Two arms of a quadcopter are held between a pair of level plates, 32 mm apart. This beam stands between those plates, across the aircraft, and joins them to two upright side plates whose inner faces are 114 mm apart. In the worst case one rotor pulls up with 118 N, 191 mm beyond the beam, and so twists one end with 22.5 N·m about the beam's long axis. Both level plates and both side plates, each 2 mm thick, must be located on it as well as held. The leads of each arm pass through it 38 mm from its middle, at half height, behind a plug of 14 mm diameter. A split grommet, made for a 16 mm hole in a 6 mm wall, then grips them there. Small leads for sensors and accessories pass within 16 mm of the middle. The yearly need is 400.

A flat bar on edge, 114 x 32 x 6 mm in 6061-T6, fills the space. It is laser cut; its edges are then milled, since they set the plates' distance and squareness, and drilled and tapped.

Thickness follows from the edge threads: 6 mm leaves 1.5 mm of metal on each side of an M3. Four threads at the top and four at the bottom hold the level plates, and two in each end hold a side plate.

Dowels do the locating, two in every edge. Those in the ends stand 24 mm apart, with 2.5 mm of metal outside them, so the twist becomes 22.5 N·m / 0.024 m = 0.94 kN on each, even without help from the screws.

The arm leads get 16 mm holes, which pass the 14 mm plug and fit the grommet, as does the 6 mm wall. The small leads share a 38 x 20 mm window with 6 mm corners. Threads at ±24 and ±48 mm stand in the solid metal beside these openings.

The model, in CadQuery:

```python
"""Cross beam. Lies flat here: x runs across the aircraft from the beam's middle, y is the height from its half height, and z is the thickness from one face."""

import cadquery as cq

PITCH = {1.6: 0.35, 2: 0.4, 2.5: 0.45, 3: 0.5, 4: 0.7}
DOWEL_SEAT = (2.98, 5)
ROOT_SEAT_H = 32
BEAM_T = 6
BEAM_L = 114
BEAM_BOLT_X = (-48, -24, 24, 48)
BEAM_END_Z = (-4.5, 4.5)
BEAM_TAP = 7
BEAM_DOWEL_X, BEAM_DOWEL_Z = (-36, 36), (-12, 12)
BEAM_WINDOW, BEAM_WAY_D = (38, 20, 6), 16
PLUG_X = 38


def rods(d, face, at, length):
    return face.pushPoints([(a, 0) for a in at]).circle(d / 2).extrude(length)


def tapped(d, face, at, way, depth):
    """Blind threads and the tap drill's holes beyond them."""
    drilled = rods(d - PITCH[d], face, at, way * (depth + 3 * PITCH[d]))
    return rods(d, face, at, way * depth).union(drilled)


def dowel_seats(face, at, way):
    return rods(DOWEL_SEAT[0], face, at, way * DOWEL_SEAT[1])


window_l, window_h, window_r = BEAM_WINDOW
window = cq.Workplane("XY").rect(window_l, window_h).extrude(BEAM_T).edges("|Z").fillet(window_r)

part = (
    cq.Workplane("XY")
    .rect(BEAM_L, ROOT_SEAT_H)
    .pushPoints([(-PLUG_X, 0), (PLUG_X, 0)])
    .circle(BEAM_WAY_D / 2)
    .extrude(BEAM_T)
    .cut(window)
)

for s in (1, -1):
    seat = cq.Workplane("XZ", origin=(0, s * ROOT_SEAT_H / 2, BEAM_T / 2))
    end = cq.Workplane("YZ", origin=(s * BEAM_L / 2, 0, BEAM_T / 2))
    part = (
        part.cut(tapped(3, seat, BEAM_BOLT_X, s, BEAM_TAP))
        .cut(tapped(3, end, BEAM_END_Z, -s, BEAM_TAP))
        .cut(dowel_seats(seat, BEAM_DOWEL_X, s))
        .cut(dowel_seats(end, BEAM_DOWEL_Z, -s))
    )

result = part
```
